A patient strapped into a walking machine leans his lower back against a flat, anodised aluminium plate, and needs something soft there. Taking the plate's centre line at the height of the pelvis arms as datum, the plate reaches 126 mm to each side, from 43 below to 44 above, with its screw heads flush. A steel strap bar covers it from 44 to 24 below the datum and must stay free, as must the arms beyond 130 mm to each side. Allow for 200 N of leaning. It gets dirty and worn, so clinics will replace it themselves. Eighty a year, plus spares.

Only a cushion is asked for, so I cut a flat pad from 10 mm foam sheet. A moulded cushion would need a tool that 80 a year do not repay, and a flat pad is an easy spare.

It is 230 mm wide, 11 mm inside the plate's edge on each side and clear of the arms. It starts 10 mm below the datum, which leaves 14 mm to the strap bar, and rises to 80 above. The lower 54 mm are fastened to the plate; the upper 36 stand free over the plate's top edge, so the back does not meet that edge. Glue does not suit a pad that clinics replace themselves, as old foam tears and stays on the plate. So I fasten it with self-adhesive hook and loop tape, bought 100 mm wide and cut to cover the whole lower part, as foam beyond the tape would stand off the plate and carry little. The hook half stays on the plate, and each spare pad comes with the loop half on its back, so torn foam comes away with its tape. Closed, the tape is about 3 mm thick, which puts the pad's face about 13 mm in front of the plate.

Only the lower part has the plate behind it, so 200 N falls on about 120 cm², which is 17 kPa. The skin's small vessels begin to close at about 4 kPa, so this is too much for a long session without a break: a patient who leans that hard must be eased off the pad every quarter of an hour. The corners are rounded 30 mm, as a square corner would dig in and peel first.

CAD program (CadQuery, mm):

```python
"""Back pad."""

import cadquery as cq

BACK_PAD = (230, (-10, 80), 10)

# The loop half of the tape covers the back, at Z = 0, up to Y = 44
result = (
    cq.Workplane("XY")
    .center(0, sum(BACK_PAD[1]) / 2)
    .rect(BACK_PAD[0], BACK_PAD[1][1] - BACK_PAD[1][0])
    .extrude(BACK_PAD[2])
    .edges("|Z")
    .fillet(30)
)
```
